The upright post of a swivelling two-wheel drive unit; 300 a year. The axle rocks under it, and it turns in bearings above. Heights are from the axle's axis, which is 75 mm above the floor.

- Axle: 26 mm thick between flats 64 mm long, its flat top at 18. It rocks by ±3° on a 12 mm pin along the direction of travel, and the post must stop it there. Two flanged bushes, 16 mm outside, flanges 2 mm thick, carry the pin.
- Bearings 6007 (35 x 62 x 14) at 55 to 69 and 111 to 125.
- A sensor ring, a 6 mm stop arm (135 to 141) and an M35 x 1.5 nut (to 149) follow. The arm puts up to 88 Nm into the post.
- A spring, 27 mm outside, stands inside on a thrust bearing 24 mm wide, seated at 25. It presses with 590 N.
- Pull: 640 N at the floor.

Bearing seats, thread and bore share one axis, so I turn the post from C45 bar, drill it hollow and then mill the fork and the slot.

A 28 mm bore takes the spring and leaves a 3.5 mm wall in the 35 mm shaft. The pull bends it most at the lower bearing: 640 N × 137 mm = 88 Nm, over 2,485 mm³, is 35 MPa. A 43 mm shoulder carries that bearing.

The foot is 56 mm across and fits between the ends of the axle's flats. Its fork is 30.2 mm wide: the axle, two bush flanges and 0.2 mm of play. The fork's floor is at 19.5 mm. At 3°, the axle's top has risen by 28 × tan 3° = 1.5 mm at the foot's edge and touches it, so no separate stop is needed. The bush seats are reamed in line.

The stop arm's torque goes through an 8 mm slot across the neck, which takes two tongues. A slot drives on both sides of the post and does not rely on the nut's friction.

CAD program (build123d, mm):

```python
"""Post. The rocking pin lies on y."""

import math
from build123d import *

WHEEL_D = 150
AXLE_Z = WHEEL_D / 2
AXLE_FLATS = 26
AXLE_CROWN = 18
ROCK = 3
ROCK_BUSH = (16, 14)
ROCK_FLANGE = (22, 2)
POST_BEARING, POST_BEARINGS = (35, 62, 14), (130, 186)  # 6007
POST_D, POST_BORE, FOOT_D, POST_SHOULDER = POST_BEARING[0], 28, 56, 43
NECK_SLOT = 8
FOOT_Z = 58
FOOT_TOP = 106
SEAT_Z = 100
NECK_SLOT_Z = 209
POST_TOP = 224
FORK_FLOOR = round(AXLE_CROWN + FOOT_D / 2 * math.tan(math.radians(ROCK)), 1)  # above the axle; it stops the rocking
UP, DOWN = (Align.CENTER, Align.CENTER, Align.MIN), (Align.CENTER, Align.CENTER, Align.MAX)


def outline(*corners):
    """A face in XY through corners (u, v) or (u, v, radius)."""
    face = Face(Wire.make_polygon([c[:2] for c in corners]))
    for u, v, radius in (c for c in corners if len(c) == 3):
        face = face.fillet_2d(radius, [min(face.vertices(), key=lambda p: math.hypot(p.X - u, p.Y - v))])
    return face


def half_section(outside, inside=None):
    """The face to revolve about z, from rising lists of (diameter, z)."""
    inside = inside or [(0, outside[0][1]), (0, outside[-1][1])]
    return Plane.XZ * outline(*((d / 2, z) for d, z in [*outside, *reversed(inside)]))


def drill(plane, points, diameter, depth):
    with Locations(plane), Locations(*points):
        Cylinder(diameter / 2, depth, align=DOWN, mode=Mode.SUBTRACT)


POST_OUTSIDE = [(d, z - AXLE_Z) for d, z in [
    (FOOT_D - 2, FOOT_Z), (FOOT_D, FOOT_Z + 1), (FOOT_D, FOOT_TOP - 1), (FOOT_D - 2, FOOT_TOP), (POST_SHOULDER, FOOT_TOP),
    (POST_SHOULDER, POST_BEARINGS[0]), (POST_D, POST_BEARINGS[0]), (POST_D, POST_TOP - 1.2), (POST_D - 2.4, POST_TOP)]]
FORK_W = AXLE_FLATS + 2 * ROCK_FLANGE[1] + 0.2

with BuildPart() as post:
    revolve(half_section(POST_OUTSIDE), Axis.Z)
    drill(Plane.XY.offset(POST_TOP - AXLE_Z), [(0, 0)], POST_BORE, POST_TOP - SEAT_Z)
    with Locations((0, 0, FORK_FLOOR)):
        Box(FOOT_D, FORK_W, FOOT_D, align=DOWN, mode=Mode.SUBTRACT)
    drill(Plane.XZ.offset(FOOT_D / 2), [(0, 0)], ROCK_BUSH[0], FOOT_D)
    with Locations((0, 0, NECK_SLOT_Z - AXLE_Z)):
        Box(NECK_SLOT, FOOT_D, POST_TOP, align=UP, mode=Mode.SUBTRACT)

result = post.part
```
